- Carries a pair of guide rollers, one on each side of a lift trolley's bar.
- Datum: the bar's middle plane. The bar is steel, 30 mm thick, with a reamed 12 mm hole.
- Rollers: acetal, 36 mm diameter, 12.2 mm bore. Each occupies 15.2 to 36.2 mm from the datum and touches its rail from 20.2 mm outward. They turn freely and must be replaceable.
- The mast's inner walls stand 46 mm from the datum on both sides.
- Load: up to 650 N on the most heavily loaded roller, square to the axle.
- Motion: 120 mm/s along the rail, about 64 rpm, without grease.
- Four per robot: 1,200 a year.

A single pin through the bar serves both rollers and keeps them in line. Free-cutting steel suits it, since it is turned all over and never welded; zinc keeps it from rusting under dry acetal.

The diameter is 12.03 mm: a 0.03 mm press in the bar, and a running fit of 0.17 mm in the rollers, all on one ground-free cylinder. Each roller's load acts 13.2 mm out from the bar's face, so 650 × 13.2 = 8,580 N·mm gives 50 MPa.

A groove of 9 mm diameter at 36.4 mm takes an E-clip, which leaves the roller 0.4 mm of end play and comes off with a screwdriver. Beyond the grooves the ends are 1 mm smaller, so that they start easily in the bar. The axle is 80 mm long and stays 6 mm clear of each wall.

The part in OpenSCAD (millimetres):

```openscad
// Roller axle.

$fn = 96;

BAR = [30, 75, 225];
ROLLER_W = 16;
STUB_L = 80;
SHAFT_D = 12;

HUB_W = 5;
ROLLER_X = BAR[0] / 2 + 0.2;
CLIP_X = ROLLER_X + HUB_W + ROLLER_W + 0.2;

r = SHAFT_D / 2 + 0.015;
end = STUB_L / 2;

// The half section (r, z) of a round piece.
half = [
    [r, CLIP_X - 1.5],
    [r - 0.5, CLIP_X],
    [4.5, CLIP_X],
    [4.5, CLIP_X + 1.15],
    [r - 0.5, CLIP_X + 1.15],
    [r - 0.5, end - 0.5],
    [r - 1, end],
    [0, end]
];

rotate_extrude()
    polygon(concat(
        [for (i = [len(half) - 1 : -1 : 0]) [half[i][0], -half[i][1]]],
        half
    ));
```
